A small quadcopter senses walls with an infrared sender and receiver in its nose, and each looks out through one of these windows. The nose wall is 1.1 mm thick, curved to a 60 mm outer radius and leaning back 2°; its opening starts at the shell's lower edge, is 4.2 mm wide there and 3.4 mm high, and its sides close in by 1° each. The window must sit flush outside, cannot fall outward, and has 3 mm of depth from the outer face before the sensors begin; it is used dry, and 200,000 a year are needed.

The window has to pass infrared and hide what lies behind it, so it is moulded in dark-tinted polycarbonate. One shape serves sender and receiver.

Its face follows the 60 mm radius and the 2° lean, so it continues the nose. At the foot it is 4.0 mm wide, which leaves 0.1 mm a side in the opening, and it stands 3.3 mm high. Behind the wall a flange 6.0 mm wide and 4.3 mm high overlaps the opening by 0.9 mm at both sides and the top. That stops the window from passing outward and gives the adhesive a land; 0.03 mm is left for the glue film. The flange is 1.3 mm thick at its foot, so the whole piece is 2.4 mm deep and stays clear of the sensors. The lower edge is flat and level with the shell's lower edge.

CAD program (OpenSCAD, mm):

```openscad
// Infrared window

$fn = 720;

WALL = 1.1;
RIB = 1.0;
SNUG = 0.1;  // a side, round what is only located
NOSE_R = 60;
SKIRT_DRAFT = 2.0;
SENSOR_WIDE = 4.2;
PANE_HIGH = 3.4;
PANE_LAP = 0.9;

eps = 0.01;

wide = SENSOR_WIDE;

// A piece of the nose's curve, standing on z = 0 and narrowing upward on all sides by its draft.
module drafted_band(out, deep, half, high, angle) {
    slope = tan(angle);
    outer = NOSE_R - out;
    inner = outer - deep;

    intersection() {
        difference() {
            cylinder(h = high, r1 = outer, r2 = outer - high * slope);
            translate([0, 0, -eps])
                cylinder(h = high + 2 * eps, r1 = inner - eps * slope, r2 = inner + (high + eps) * slope);
        }
        translate([-NOSE_R - 1, 0, 0])
            rotate([90, 0, 90])
                linear_extrude(NOSE_R + 1)
                    polygon([
                        [-half - eps * slope, -eps],
                        [half + eps * slope, -eps],
                        [half - (high + eps) * slope, high + eps],
                        [-half + (high + eps) * slope, high + eps]
                    ]);
    }
}

module pane() {
    drafted_band(0, WALL + 0.5, wide / 2 - SNUG, PANE_HIGH - SNUG, SKIRT_DRAFT);
    drafted_band(WALL + 0.03, RIB + 0.3, wide / 2 + PANE_LAP, PANE_HIGH + PANE_LAP, SKIRT_DRAFT);
}

union() pane();
```
